Hobby servos are held by plastic ears whose holes are much wider than the screws. In this claw the servo shaft is also a gear centre, so the servo must not shift. This part goes into each ear hole.

- Ear: glass-filled nylon, 2.5 mm thick. Hole 4.4 mm, with a 2.6 mm wide mouth open to the ear's end.
- From below: M3 screw with a 7.5 mm collar, drawn tight.
- From above: M3 hexagon standoff, 4.7 mm across flats, which needs a firm seat.
- A rib on the ear's upper face begins 4.3 mm from the hole's centre.
- Load at servo stall: up to 80 N sideways per ear.
- It must stay in the ear while the screws are fitted.
- 8,000 a year; 10 to 40 °C, dry.

The plastic should locate the servo but not carry the screw's full pull. A flanged metal eyelet does that, and it is a quick turned part in free-cutting C360 brass.

The barrel is 4.48 mm for the 4.4 mm hole, so it presses in and stays. It is 2.5 mm long, as much as the ear is thick, so that the collar lands on brass at once. With a barrel only 0.05 mm shorter, the collar stops short of the brass. Closing the 0.05 mm squeezes the nylon by 2%, which at a modulus of about 6 GPa is 120 MPa, or 1.3 kN on the 11 mm² under the flange; an M3 screw drawn tight pulls about 1 kN. The plastic then carries the whole pull and creeps, and the screw slackens. The length is therefore toleranced +0.05/0: a barrel that is a little long only leaves the ear that much play in height. The chamfer leaves 2.2 mm of the barrel's length to bear, and the mouth leaves 4.0 mm of the hole's width: at 80 N across the ear the plastic sees 80 / (4.0 × 2.2) = 9.1 MPa, still little for glass-filled nylon.

The 3.1 mm bore leaves the M3 screw only 0.1 mm of play. The flange is 6 mm across, enough to carry the standoff's 5.4 mm corners and well short of the rib; it is 0.5 mm thick. A 0.3 mm chamfer on the barrel's end starts it in the hole.

CAD program (FreeCAD, mm):

```python
"""Ear sleeve. A flanged eyelet: it locates the servo's plastic ear, seats the standoff and takes the ear screw's pull.

Drawn upside down: z = 0 is the flange's seat on the ear's upper face, and the barrel, which points down in the ear, points up."""

import FreeCAD as App
import Part
from FreeCAD import Vector

LEAD_IN = 0.3
EAR_T = 2.5
EAR_HOLE = 4.4
SLEEVE_D, SLEEVE_L, SLEEVE_BORE = EAR_HOLE + 0.08, EAR_T, 3.1  # pressed into the ears; length +0.05/0, so that the screw's collar lands on brass
SLEEVE_FLANGE_D, SLEEVE_FLANGE = 6, 0.5

flange = Part.makeCylinder(SLEEVE_FLANGE_D / 2, SLEEVE_FLANGE, Vector(0, 0, -SLEEVE_FLANGE))
barrel = Part.makeCylinder(SLEEVE_D / 2, SLEEVE_L)
barrel = barrel.makeChamfer(LEAD_IN, [e for e in barrel.Edges if e.CenterOfMass.z > SLEEVE_L - 0.01])
bore = Part.makeCylinder(SLEEVE_BORE / 2, SLEEVE_FLANGE + SLEEVE_L + 2, Vector(0, 0, -SLEEVE_FLANGE - 1))
sleeve = flange.fuse(barrel).removeSplitter().cut(bore)

result = sleeve
Part.show(result)
```
